The floor of a 250 g folding quadcopter closes the battery bay from below and carries both rear arms. With x from the centre plane, y toward the tail and z up from the ground (mm), it meets the frame at z 19.7, 46 wide at y -20 and 41 at y 50, with screws at (±15.5, -49.5) and (±24.4, 42); a contact block 14 x 5 x 10 stands at y -30.5, centred at z 21.75; a pack 36.6 wide slides in from the tail at z 11.2 and hooks on by two barbs beneath it, x 5.5 to 8.5 each side, y 47.2; a cover with screws at (±8.5, -47.5) and (±10.5, 28) and a camera 10 mm square at (0, -3) meet the underside at z 10.1, and two boards hang below it, one at z 7.7 with screws at (9.1, -14.4) and (-12.6, -37), one at z 7.5 with screws at (±10, 14). Each arm's 9 mm eye turns on a clipped 3 mm pin at (±29, 32) above z 8.6, from 27.5° behind straight out, forward through 114°, under 1.2 N thrust 71 mm out and a sprung cam with two 1.2 mm lobes, which presses with 29 N at the stops and 42 N at the crest; 60,000 are needed yearly.

This is a tray with many neighbours and little load, under a tight mass limit. ABS, injection moulded, is light and forms every seat in one shot.

The floor is 1.1 mm thick, with three windows under the pack to save weight. Rails 3.2 mm high guide the pack with 0.2 mm a side, and a cradle holds the contact block. At the tail a slot passes the pack's barbs, which hook in front of two catches. The room above each catch is open, so the mould forms it without a slide.

Each arm stands on a lug 2.3 mm thick. A collar 1.6 mm high surrounds the eye's foot and takes side knocks. Two lobes inside it face the cam's. A slot below lets the pin's clip in from the side. Moulded stops end the swing both ways.

Along the front of the seam a 1 mm tongue enters the frame, and three ribs of the frame on each side, at y -38, -14 and 2, reach down behind it, so the thin walls can't slip past each other either way.

CAD program (CadQuery, mm):

```python
"""Lower body."""

import math
import cadquery as cq

WALL = 1.1
RIB = 1.0
DRAFT = 1.0
CORE_DRAFT = 0.6
SHUT_OFF = 4  # lean of the edges at which a mould's halves meet
COVE = 0.5
PLAY = 0.1
SCREW_L = 5
PILOT_D, CLEAR_D, BOSS_D = 1.35, 1.9, 3.8
WELL_D = 3.6  # takes a screw's head
SMALL_SCREW_L = 4
SMALL_PILOT_D = 1.1
SMALL_BOSS_D = 3.2
BELLY_Z = 2.9
FLOOR_Z = 10.1  # underside of the lower body
WAIST_Z = 19.7  # seam of lower body and frame
DECK_Z = 32.7  # roof of the battery bay
LIP_H = 1.0
WAIST_LIP, WAIST_LIP_Y = 0.72, 9.5  # inset of the lower body's tongue, and its end
BELLY_LIPS = [((16.2, -7.5), WALL, 75), ((7, -52.2), 8, WALL), ((10.5, 32.2), 6, WALL)]  # inside the belly cover's rim
SHELL_SCREWS = [(24.2, -63), (25.6, -49), (13.5, 38)]
HULL_FRONT = -56.5
TAIL_Y = 50
HULL = [(22.1, HULL_FRONT, 5), (23.1, -19.9, 100), (20.5, TAIL_Y)]  # round the battery bay
BAY = [*HULL[:2], (20.4, TAIL_Y + 3)]
HULL_CHAMFER = 0.9
LUG_T = 2.3
REAR_LUG = [(17, 22.4), (35.8, 23.2, 5), (35.8, 38.9, 4), (20.3, TAIL_Y - 0.3), (17, TAIL_Y - 0.3)]
LUG_WEB = [(17, 22), (21.8, 22), (20.7, TAIL_Y - 0.1), (17, TAIL_Y - 0.1)]
BETWEEN_LUGS = [(19.2, 10), (19.2, 60)]
TOWER_BACK = [(20.6, 49.3), (19.6, 49.3), (19.6, 38.2)]  # behind the rear hinge
TOWER_CORE = [(21.1, 39.3, 0.8), (27.9, 38.4, 1), (31, 40, 0.8), (21.1, 47.2, 0.8)]
HULL_SCREWS = [(15.5, -49.5), (24.4, 42)]
FLOOR_SLOT = ((0, -40), 18, 5)
FLOOR_WINDOWS = [((-5.5, -19.5), 17, 11), ((-11, -1), 6, 21), ((0, 16.5), 13, 11)]  # save weight under the pack; the floor stays whole over the leads in the belly
HULL_NOTCH = ((0, HULL_FRONT), 14, 5)  # passes the camera's flat cable, and the servo's plug
PIN_D = 3
PIN_FIT = 0.05
PIN_SEAT = 1.8
PIN_CLIP_D = 6
LEAD_IN = 0.3
EYE_D = 9
JOURNAL_H, JOURNAL_PLAY = 1.6, 0.15
LOBE_D, LOBE_H = 6.7, 1.2
LOBE_TIP, LOBE_RAMP, LOBE_SEATED = 17, 32, 20  # degrees: half a cam lobe's tip, a ramp, and how far down it the cam lies at a stop
REAR_STOP_H = 9
REAR_HINGE, REAR_LUG_Z = (29, 32), 8.6
REAR_SWEEP, REAR_FOLD = 27.5, 114
REAR_INNER, ARM_OUTER = 4.9, 4.9
REAR_OPEN_STOP = [(1.7, -ARM_OUTER, 1), (7.6, -ARM_OUTER, 0.4)]
REAR_FOLD_STOP = [(9.4, REAR_INNER), (10.6, REAR_INNER), (10.6, REAR_INNER + 3.8), (9.4, REAR_INNER + 3.8)]
COVER_SEAT = 1.5  # depth of the screws' wells
PACK_W = 36.6
PACK_Z = (FLOOR_Z + WALL, DECK_Z - 0.4)
PACK_SEAM = sum(PACK_Z) / 2
PACK_CAP_T = 1.6
CONTACT, CONTACT_Y = (14, 5, 10), -30.5
RAIL_X, RAIL_H = PACK_W / 2 + 0.2, 3.2
RAIL = [(RAIL_X, -24), (RAIL_X + RIB, -24), (RAIL_X + RIB, 9), (21, 9), (19.9, 49.5), (19.3, 49.5), (RAIL_X, 45)]
LATCH_W = 11
LATCH_Y = (27, TAIL_Y + PACK_CAP_T)
LATCH_Z = 7.7
LATCH_FOOT = 2
BARB_W = 17
BARB_Y = (43.6, 47.2)
LATCH_PLAY = 0.3
LATCH_SLOT = [(LATCH_W / 2 + LATCH_PLAY, LATCH_Y[0] - LATCH_FOOT - 0.5, 0.5), (LATCH_W / 2 + LATCH_PLAY, BARB_Y[0] - 0.5), (BARB_W / 2 + LATCH_PLAY, BARB_Y[0] - 0.5), (BARB_W / 2 + LATCH_PLAY, TAIL_Y + 1)]
CATCH_X, CATCH_Y, CATCH_Z = (LATCH_W / 2 + 0.5, BARB_W / 2 + LATCH_PLAY), BARB_Y[1] + 0.2, (6.3, LATCH_Z - PLAY)
CATCH_RIB_Y, CATCH_LEAD = 37, 0.4
CATCH_WINDOW = [(CATCH_X[0] - 0.3, CATCH_Y - 0.3), (CATCH_X[1] + 0.15, CATCH_Y - 0.3), (CATCH_X[1] + 0.15, TAIL_Y + 1), (CATCH_X[0] - 0.3, TAIL_Y + 1)]  # above a catch, open for the mould
BOARD_T = 0.8
VIDEO = (27, 30, 1)
VIDEO_Z = 6.7
CARD_Y = -25
CARD_SCOOP = ((-20.3, CARD_Y), 10, 13)  # takes a fingertip
VIDEO_SCREWS = [(9.1, -14.4), (-12.6, -37)]
FLOW = (10, 10, 2.6)
FLOW_Y = -3
SWITCH_Y = 14
SWITCH_Z = 6.7
SWITCH_SCREW_X = 10
BELLY_LEAN = 12
BELLY_SCREWS = [(8.5, -47.5), (10.5, 28)]
BELLY_SEAT = BELLY_Z + COVER_SEAT


def slope(angle):
    return math.tan(math.radians(angle))


def flipped(corners):
    return [(-c[0], *c[1:]) for c in corners]


def pairs(spots):
    """Each spot and its mirror image."""
    return [*spots, *flipped(spots)]


def whole(half):
    """A symmetric outline from its right half."""
    return [*half, *flipped([c for c in half if c[0]])[::-1]]


def oblong(middle, width, length, radius=0):
    return [(middle[0] + i * width / 2, middle[1] + j * length / 2, radius) for i, j in ((-1, -1), (1, -1), (1, 1), (-1, 1))]


def outline(corners, offset=0.0, inset=0.0, plane="XY"):
    """The closed wire through corners, with their radii, moved in all round by inset."""
    points = [cq.Vector(c[0], c[1]) for c in corners]
    ahead = points[1:] + points[:1]
    ways = [(b - a).normalized() for a, b in zip(points, ahead)]
    inset *= math.copysign(1, sum(a.cross(b).z for a, b in zip(points, ahead)))
    bends = []
    for k, corner in enumerate(corners):
        before, after = ways[k - 1], ways[k]
        half = math.atan2(before.cross(after).z, before.dot(after)) / 2
        left = cq.Vector(0, 0, 1).cross(before + after).normalized()
        tip = points[k] + left * (inset / math.cos(half))
        r = max(corner[2] - inset * math.copysign(1, half), 0.15) if corner[2:] and corner[2] else 0
        run = r * abs(math.tan(half))
        bends.append((tip - before * run, tip + left * math.copysign(r / math.cos(half) - r, half), tip + after * run, r))
    last = bends[0][0]
    wire = cq.Workplane(plane).workplane(offset=offset).moveTo(last.x, last.y)
    for start, middle, end, r in bends:
        if (start - last).Length > 1e-6:
            wire = wire.lineTo(start.x, start.y)
        if r:
            wire = wire.threePointArc(middle, end)
        last = end
    return wire.close()


def prism(corners, start, end, plane="XY"):
    """Extrudes an outline from start to end."""
    return outline(corners, start, plane=plane).extrude(end - start)


def lofted(first, second):
    return cq.Workplane(obj=cq.Solid.makeLoft([first.val(), second.val()], True))


def drafted(corners, root, tip, inset=0.0, lean=DRAFT):
    """Extrudes an outline from root to tip, narrowing by the draft."""
    return lofted(outline(corners, root, inset), outline(corners, tip, inset + abs(tip - root) * slope(lean)))


def hollow(corners, mouth, floor, lean=CORE_DRAFT):
    """A drafted room whose floor is rounded into its walls."""
    room = drafted(corners, mouth, floor, lean=lean)
    return room.faces(">Z" if floor > mouth else "<Z").edges().fillet(COVE)


def pegs(spots, d, root, tip, lean=CORE_DRAFT):
    """Round bosses, or the cores of holes: d across at the tip, wider by the draft at the root."""
    height = abs(tip - root)
    peg = cq.Solid.makeCone(d / 2 + height * slope(lean), d / 2, height, dir=cq.Vector(0, 0, tip - root))
    return cq.Workplane("XY", origin=(0, 0, root)).pushPoints(spots).eachpoint(lambda loc: peg.moved(loc), True)


def holes(spots, d, mouth, floor):
    """The straight cores of holes."""
    return cq.Workplane("XY", origin=(0, 0, mouth)).pushPoints(spots).circle(d / 2).extrude(floor - mouth)


def screw_bosses(body, spots, root, face, depth, boss=BOSS_D, pilot=PILOT_D):
    """Bosses that hang from root to face, with a pilot hole in that face."""
    return body.union(pegs(spots, boss, root, face)).cut(holes(spots, pilot, face, face + depth))


def screw_cups(body, spots, outside, root, seat, joint):
    """Wells that sink a screw's head, from outside to seat, in cups that stand from root to joint."""
    return (
        body.union(pegs(spots, WELL_D + 2 * RIB, root, joint))
        .cut(pegs(spots, WELL_D, outside, seat))
        .cut(holes(spots, CLEAR_D, seat, joint))
    )


def windows(body, slots, mouth, floor):
    """Drafted ways for leads or air, each (middle, width, length)."""
    for middle, width, length in slots:
        body = body.cut(drafted(oblong(middle, width, length, min(0.8, width / 2 - PLAY)), mouth, floor))
    return body


def at_hinge(corners, fold=0):
    """Corners in the frame of the right rear arm, folded so far, as the body sees them."""
    angle = math.radians(REAR_SWEEP - fold)
    c, s = math.cos(angle), math.sin(angle)
    return [(REAR_HINGE[0] + p[0] * c + p[1] * s, REAR_HINGE[1] + p[0] * s - p[1] * c, *p[2:]) for p in corners]


def lobes(tip):
    """Two lobes of a face cam on the x axis, each 2 x tip degrees wide at its tip."""
    def sector(half):
        c, s = math.cos(math.radians(half)), math.sin(math.radians(half))
        return [(r * c, side * r * s) for r, side in ((PIN_D / 3, -1), (LOBE_D, -1), (LOBE_D, 1), (PIN_D / 3, 1))]

    lobe = lofted(outline(sector(tip + LOBE_RAMP)), outline(sector(tip), LOBE_H))
    return lobe.union(lobe.rotate((0, 0, 0), (0, 0, 1), 180)).intersect(holes([(0, 0)], LOBE_D, 0, LOBE_H))


def hinge_seats(body):
    """On both lugs: the collar round the eye's foot, the detent's lobes, half way through the fold, the pin's hole, and a slot in which its clip slides in from the side."""
    (x, y), lug = REAR_HINGE, REAR_LUG_Z
    spots, width, bore = pairs([REAR_HINGE]), PIN_CLIP_D + 1, EYE_D + JOURNAL_PLAY
    cam = (
        lobes(REAR_FOLD / 2 - LOBE_SEATED - LOBE_TIP)
        .rotate((0, 0, 0), (0, 0, 1), REAR_SWEEP - REAR_FOLD / 2)
        .translate((x, y, lug))
    )
    clip_slot = prism(oblong((x + 10 - width / 2, y), 20, width, 2.8), lug - LUG_T, lug - PIN_SEAT)
    return (
        body.union(pegs(spots, bore + 2 * RIB, lug - LUG_T, lug + JOURNAL_H))
        .cut(pegs(spots, bore, lug + JOURNAL_H, lug))
        .cut(pegs(spots, bore, lug + JOURNAL_H, lug + JOURNAL_H - LEAD_IN, 30))
        .union(cam.mirror("YZ", union=True))
        .cut(clip_slot.mirror("YZ", union=True))
        .cut(holes(spots, PIN_D + PIN_FIT, lug + LOBE_H, lug - PIN_SEAT))
    )


def waist_lip():
    """The plug from which the lower body's tongue is cut."""
    plug = drafted(whole(HULL), WAIST_Z, WAIST_Z + LIP_H, WAIST_LIP)
    return plug.intersect(prism(whole([(40, -80), (40, WAIST_LIP_Y)]), WAIST_Z, DECK_Z))


def bay_floor():
    """The lower body's half of the battery bay: its floor is rounded into the walls, the rails and the contact's cradle."""
    floor = FLOOR_Z + WALL
    rail = drafted(RAIL, floor, floor + RAIL_H, lean=CORE_DRAFT)
    cradle = drafted(oblong((0, CONTACT_Y), CONTACT[0] + 2.6, CONTACT[1] + 2.6, 1), floor, WAIST_Z - 0.4, lean=CORE_DRAFT)
    return (
        drafted(whole(BAY), WAIST_Z + LIP_H, floor, WALL + 0.14, CORE_DRAFT)
        .cut(rail.mirror("YZ", union=True))
        .cut(cradle)
        .faces("<Z").edges().fillet(COVE)
    )


floor_top, lug_foot = FLOOR_Z + WALL, REAR_LUG_Z - LUG_T
tower, fold_stop = [*at_hinge(REAR_OPEN_STOP), *TOWER_BACK], at_hinge(REAR_FOLD_STOP, REAR_FOLD)
lugs = (
    drafted(REAR_LUG, lug_foot, REAR_LUG_Z)
    .union(drafted(LUG_WEB, lug_foot, floor_top))
    .union(drafted(tower, REAR_LUG_Z, WAIST_Z, lean=CORE_DRAFT))
    .union(drafted(fold_stop, lug_foot, REAR_LUG_Z + REAR_STOP_H, lean=CORE_DRAFT))
    .mirror("YZ", union=True)
    .cut(hollow(whole(BETWEEN_LUGS), lug_foot, FLOOR_Z, lean=DRAFT))
)

body = (
    drafted(whole(HULL), FLOOR_Z + HULL_CHAMFER, WAIST_Z, 0.05, CORE_DRAFT)
    .union(drafted(whole(HULL), FLOOR_Z + HULL_CHAMFER, FLOOR_Z, 0.05, 45))
    .union(lugs)
    .union(waist_lip())
    .cut(bay_floor())
)
body = windows(body, [HULL_NOTCH], WAIST_Z + LIP_H, WAIST_Z)
body = hinge_seats(body)
body = body.cut(hollow(TOWER_CORE, lug_foot, WAIST_Z - WALL).mirror("YZ", union=True))
body = body.cut(holes(pairs(HULL_SCREWS[1:]), CLEAR_D, WAIST_Z - WALL, WAIST_Z))
body = screw_cups(body, pairs(HULL_SCREWS[:1]), FLOOR_Z, floor_top, WAIST_Z - WALL, WAIST_Z)

# Battery bay: the contact's seat, and the slot of the pack's latch, with a catch on a rib at each side
body = (
    body.cut(drafted(oblong((0, CONTACT_Y), CONTACT[0] + 0.2, CONTACT[1] + 0.2), WAIST_Z, PACK_SEAM - CONTACT[2] / 2))
    .cut(hollow(oblong((0, CONTACT_Y), CONTACT[0] - 2, CONTACT[1] + 0.1, 0.8), WAIST_Z, floor_top))
    .cut(prism(whole(LATCH_SLOT), FLOOR_Z, floor_top))
)
(under, over), end = CATCH_Z, TAIL_Y - HULL_CHAMFER - PLAY
rib = [(CATCH_RIB_Y, FLOOR_Z), (BARB_Y[0], under), (TAIL_Y, under), (TAIL_Y, FLOOR_Z)]
catch = [(CATCH_Y, under), (end + 0.5, under), (end + 0.5, over - CATCH_LEAD), (end - 0.3, over), (CATCH_Y, over)]
hook = drafted(
    [(CATCH_X[1], CATCH_RIB_Y), (CATCH_X[1] + 1.3, CATCH_RIB_Y), (CATCH_X[1] + 1.3, end), (CATCH_X[1], end)], FLOOR_Z, under
).intersect(prism(rib, 0, BARB_W, "YZ"))
catch_window = drafted(CATCH_WINDOW, CATCH_Z[1] - CATCH_LEAD, floor_top, lean=-SHUT_OFF)
body = (
    body.union(hook.mirror("YZ", union=True))
    .cut(catch_window.mirror("YZ", union=True))
    .union(prism(catch, CATCH_X[0], CATCH_X[1] + 0.5, "YZ").mirror("YZ", union=True))
)

# Underneath: lips and bosses for the belly cover and its boards, a tab that closes the scoop above the card, and ways for the leads and the driver
for middle, width, length in BELLY_LIPS:
    lip = drafted(oblong(middle, width, length), FLOOR_Z, FLOOR_Z - LIP_H, lean=BELLY_LEAN)
    body = body.union(lip.mirror("YZ", union=True))
body = body.union(drafted(oblong((-BELLY_LIPS[0][0][0] - PLAY, CARD_Y), WALL + 0.05, CARD_SCOOP[2] - 2), FLOOR_Z, VIDEO_Z + 0.7))
body = screw_bosses(body, pairs(BELLY_SCREWS), FLOOR_Z, BELLY_SEAT + RIB, SCREW_L - 0.3)
for spots, z in ((VIDEO_SCREWS, VIDEO_Z + VIDEO[2]), (pairs([(SWITCH_SCREW_X, SWITCH_Y)]), SWITCH_Z + BOARD_T)):
    body = screw_bosses(body, spots, FLOOR_Z, z, SMALL_SCREW_L - BOARD_T + 0.5, SMALL_BOSS_D, SMALL_PILOT_D)
body = body.union(prism(oblong((0, FLOW_Y), FLOW[0] + 2.2, FLOW[1] + 2.2, 1), FLOOR_Z, FLOOR_Z - 1.2))
body = body.cut(prism(oblong((0, FLOW_Y), FLOW[0] + 0.2, FLOW[1] + 0.2), FLOOR_Z, FLOOR_Z - 1.2))
body = windows(body, [FLOOR_SLOT, *FLOOR_WINDOWS], floor_top, FLOOR_Z)
body = body.cut(holes(pairs(SHELL_SCREWS[2:]), WELL_D + 0.6, floor_top, FLOOR_Z))

result = body
```
